The pressure vessel of a double-acting air cylinder, 41.28 mm bore and 38.1 mm stroke, closed at the rear.

- Inside, from the rear wall: 70 mm to the shoulder for the rod's end cover. The cover has a 44.35 mm flange, 1.2 mm thick, seals on the bore with an O-ring 2.6 to 5 mm inside the shoulder, and ends 5 mm past the shoulder. A 1-3/4 in spiral ring holds it against 2,007 N, and fitters must be able to get the ring out.
- The piston's O-ring stands 42.16 mm across before entry. At rest it begins 9.2 mm from the rear wall.
- Air: two 1/8 NPT ports in line. Front air enters 8.7 mm inside the shoulder. Exhaust should limit the piston to about 300 mm/s.
- Rear face: two No. 10-32 screws, 52.4 mm apart, reaching 12.1 mm in and pulling 571 N each. Seen from the open end, the ports lie 52.5° anticlockwise from the nearer screw.
- It swings between supports 64.8 mm apart.
- 10 bar, 15 bar proof; 0.5 kg at most; 1,000 a year.

One piece of 6061 bar, turned and bored from the front, needs no rear joint and weighs about 0.4 kg. The bore is honed, hard anodised and polished for the seal.

The ports set the wall: 0.6 mm spot face, 9.2 mm hole, 0.8 mm floor and 0.5 mm undercut make 11.1 mm. The outside is then 63.5 mm, which clears the supports. Each port leads to a 1.8 mm feed hole, small enough to choke the exhaust, set 3 mm rearward of the port.

A 20° cone at the bore's mouth opens to 42.6 mm and gathers the seal in. The undercut at the front feed lets a seal of nominal size pass that hole without squeeze.

The ring groove is 0.8 mm deep behind a 2.4 mm lip, three depths. A 3.2 mm side hole meets the groove, so a punch can lift the ring. The 5 mm rear wall sees about 20 MPa at proof pressure. The screw holes are tapped 14 mm deep in the side wall's thickness.

The model, in build123d:

```python
"""Body. Z runs forward from the outer rear face, 5 mm behind the inner face that the brief measures from. The ports face -Y, the push-out hole +X. The bore is honed, and polished to Ra 0.3 after anodising."""

import math
from build123d import *

UP = (Align.CENTER, Align.CENTER, Align.MIN)
DOWN = (Align.CENTER, Align.CENTER, Align.MAX)
EDGE = 0.4  # broken edges
LEAD_ANGLE = 20  # cones that a seal passes
LEAD_SLOPE = math.tan(math.radians(LEAD_ANGLE))
DRILL_POINT = 118
PORT_THREAD = 10.24
PORT_DRILL = 8.5
PORT_TAPER = 1 / 16  # on the diameter
SCREW_THREAD = 4.83
SCREW_DRILL = 4.05
BORE = 41.28
BODY_D = 63.5
BODY_L = 80
REAR_WALL = 5
FLOOR_R = 0.6
SEAT_D = 44.45  # counterbore for the head's flange and the ring
SEAT_DEPTH, SEAT_R = 5, 0.4
SEAT_LEAD = 1.0
BORE_LEAD = 1.8  # lead-in to ISO 3601-2; it opens wider than the largest piston seal, off centre by the piston's play in the bore
MOUTH_R, BLEND_R = 0.2, 1  # the lead-in is rounded into the shoulder, and each cone that a seal passes into the bore
RING_GROOVE_D, RING_GROOVE_W = 46.05, 1.42  # for a 1-3/4 in medium-duty spiral ring, type WH-175
RING_LIP = 3 * (RING_GROOVE_D - SEAT_D) / 2  # three groove depths, as the ring's full rating asks
PORT_ANGLE = 37.5  # from the X axis to the line through the two rear screws
PORT_END = 10.7  # each port from its end face
SPOT_D, SPOT_DEPTH = 17, 0.6
PORT_THREADED = 7.75  # full thread for 4.1 hand-tight, three turns of the spanner and 0.8 to spare
PORT_DEPTH = 9.2  # below the spot face; leaves a floor of 0.8 over the undercut
FEED_D = 1.8  # chokes the exhaust, so that the piston runs at about 300 mm/s with the valve wide open
FEED_DROP = 3  # feed holes lie this far behind their ports, where no seal runs
FEED_RELIEF_W = 2  # the bore is undercut at both feeds: the piston's seal goes in past the front one unsqueezed, the hone runs out in the rear one
FEED_RELIEF_RAMP = 1.4  # lead-in to ISO 3601-2 for a 3.53 cord; it rises further than the seal is squeezed
PUSH_HOLE_D, PUSH_HOLE_END = 3.2, 3.7  # a punch through it lifts the retaining ring from its groove
PUSH_MOUTH_D = 3.8
SCREW_SPAN = 52.4
SCREW_TAPPED, SCREW_DRILLED = 14, 17
PORT_Z = (PORT_END, BODY_L - PORT_END)
PORT_SMALL = PORT_THREAD - PORT_THREADED * PORT_TAPER  # the thread is cut on its taper, and drawn plain at the major diameter of its small end
SPOT_R = BODY_D / 2 - SPOT_DEPTH
SEAT_Z = BODY_L - SEAT_DEPTH
RING_GROOVE_Z = BODY_L - RING_LIP - RING_GROOVE_W
PUSH_HOLE_Z = BODY_L - PUSH_HOLE_END
FEED_Z = [z - FEED_DROP for z in PORT_Z]
FEED_RELIEF_D = BORE + 2 * FEED_RELIEF_RAMP * LEAD_SLOPE


def point_height(d):
    return d / 2 / math.tan(math.radians(DRILL_POINT / 2))


def body_mouth():
    """Radius and height of the head's seat, from the front face to the start of the bore."""
    return [(SEAT_D / 2 + SEAT_LEAD * LEAD_SLOPE, BODY_L), (SEAT_D / 2, BODY_L - SEAT_LEAD), (SEAT_D / 2, SEAT_Z),
            (BORE / 2 + BORE_LEAD * LEAD_SLOPE, SEAT_Z), (BORE / 2, SEAT_Z - BORE_LEAD)]


def feed_relief(z):
    """Radius and height of the undercut at a feed, from the mouth inward."""
    half = FEED_RELIEF_W / 2
    return [(BORE / 2, z + half + FEED_RELIEF_RAMP), (FEED_RELIEF_D / 2, z + half), (FEED_RELIEF_D / 2, z - half), (BORE / 2, z - half - FEED_RELIEF_RAMP)]


with BuildPart() as body:
    Cylinder(BODY_D / 2, BODY_L, align=UP)
    chamfer(body.edges().filter_by(GeomType.CIRCLE), EDGE)
    with BuildSketch(Plane.XZ) as bore:
        Polygon((0, BODY_L), *body_mouth(), *feed_relief(FEED_Z[1]), *feed_relief(FEED_Z[0])[:2],
                (FEED_RELIEF_D / 2, REAR_WALL), (0, REAR_WALL), align=None)
        *_, seat, lip, throat = body_mouth()
        above, *_, below = feed_relief(FEED_Z[1])
        for corner, radius in ((seat, SEAT_R), (lip, MOUTH_R), (throat, BLEND_R), (above, BLEND_R), (below, BLEND_R),
                               ((FEED_RELIEF_D / 2, REAR_WALL), FLOOR_R)):
            fillet(bore.vertices().sort_by_distance(corner)[0], radius)
    revolve(axis=Axis.Z, mode=Mode.SUBTRACT)
    with Locations((0, 0, RING_GROOVE_Z)):
        Cylinder(RING_GROOVE_D / 2, RING_GROOVE_W, align=UP, mode=Mode.SUBTRACT)
    # 1/8 NPT ports in spot faces, each with a feed hole into its chamber
    with Locations(Plane.XZ.offset(SPOT_R)):
        with Locations(*[(0, z) for z in PORT_Z]):
            Cylinder(SPOT_D / 2, 2 * SPOT_DEPTH, align=UP, mode=Mode.SUBTRACT)
            CounterSinkHole(PORT_SMALL / 2, PORT_THREAD / 2, PORT_THREADED, counter_sink_angle=90)
            Cylinder(PORT_DRILL / 2, PORT_DEPTH, align=DOWN, mode=Mode.SUBTRACT)
        with Locations(*[(0, z) for z in FEED_Z]):
            Cylinder(FEED_D / 2, SPOT_R - BORE / 2, align=DOWN, mode=Mode.SUBTRACT)
    with Locations(Plane.YZ.offset(SEAT_D / 2 - EDGE)):
        with Locations((0, PUSH_HOLE_Z)):
            Cylinder(PUSH_HOLE_D / 2, BODY_D / 2, align=UP, mode=Mode.SUBTRACT)
            Cone(0, PUSH_HOLE_D / 2, point_height(PUSH_HOLE_D), align=DOWN, mode=Mode.SUBTRACT)
    with Locations(Plane.YZ.offset(BODY_D / 2)):
        with Locations((0, PUSH_HOLE_Z)):
            Cone(0, PUSH_MOUTH_D / 2, PUSH_MOUTH_D / 2, align=DOWN, mode=Mode.SUBTRACT)
    # Blind 10-32 holes for the trunnion
    with PolarLocations(SCREW_SPAN / 2, 2, start_angle=PORT_ANGLE):
        Cylinder(SCREW_THREAD / 2, SCREW_TAPPED, align=UP, mode=Mode.SUBTRACT)
        Cylinder(SCREW_DRILL / 2, SCREW_DRILLED, align=UP, mode=Mode.SUBTRACT)
        with Locations((0, 0, SCREW_DRILLED)):
            Cone(SCREW_DRILL / 2, 0, point_height(SCREW_DRILL), align=UP, mode=Mode.SUBTRACT)

result = body.part
```
